A ball joint at a robot's heel is clamped to its post by an M6 screw with a 10 mm head. This part goes between that head and the ball, and must also keep the rod on if the joint's race ever lets go. From the ball's middle, its flat face lies at 4.5 mm; the flat is 9.4 mm across, with a 6 mm bore. The rod's eye is 7 mm thick, centred on the ball, with a bore of 16 mm for the race, and it tilts 20° either way. The screw clamps with about 6 kN, and leaves 5 mm for the part between ball and head. It works indoors, in the open air of the foot, and 200 are needed a year.

Two diameters do the two jobs. A neck 8.8 mm across bears on the ball's 9.4 mm flat, and a washer 18 mm across at its outer end is wider than the eye's 16 mm bore, so a loose rod can't slip off.

The neck is 3.8 mm long and the washer 1.2 mm thick, which fills the 5 mm. At 20° of tilt the rod's face reaches 9 × tan 20° + 3.5 / cos 20° = 7.0 mm from the ball's middle at the washer's edge. The washer starts at 8.3 mm, so 1.3 mm stays free.

With a 6.2 mm bore for the screw, the neck has 30.6 mm² and carries 6 kN at 196 MPa. That is close to what soft 303 stands, so the screw's torque must be kept. The shape is round throughout, and is turned and parted from bar in one go. Stainless steel needs no coating that clamping could crush.

The model, in build123d:

```python
"""Ball spacer. Its neck lets the rod tilt; its safety washer is wider than the eye's bore.

z = 0 is the ball's flat, 4.5 mm from the ball's middle; z runs toward the screw's head."""

from collections import namedtuple
from build123d import *

WASHER_THICK = 1.2
Ball = namedtuple("Ball", "name bore dia width race race_width boss spacer washer eye")
ANKLE_JOINT = Ball("Joint", 6, 13, 9, 16, 5, 8.8, 5, 18, 11)  # ISO 12240-1 series G: GE6 FW


def half_section(*corners):
    """The section of a round piece through (r, z), or (r, z, chamfer)."""
    points = []
    for before, corner, after in zip(corners[-1:] + corners, corners, corners[1:] + corners[:1]):
        p = Vector(corner[:2])
        points += [p + (Vector(q[:2]) - p).normalized() * corner[2] for q in (before, after)] if len(corner) > 2 else [p]
    return Face(Wire.make_polygon([(p.X, 0, p.Y) for p in points]))


joint = ANKLE_JOINT

bore, neck = joint.bore / 2 + 0.1, joint.spacer - WASHER_THICK
with BuildPart() as spacer:
    revolve(half_section((bore, 0), (joint.boss / 2, 0), (joint.boss / 2, neck), (joint.washer / 2, neck, 0.2), (joint.washer / 2, joint.spacer), (bore, joint.spacer)), Axis.Z)

result = spacer.part
```
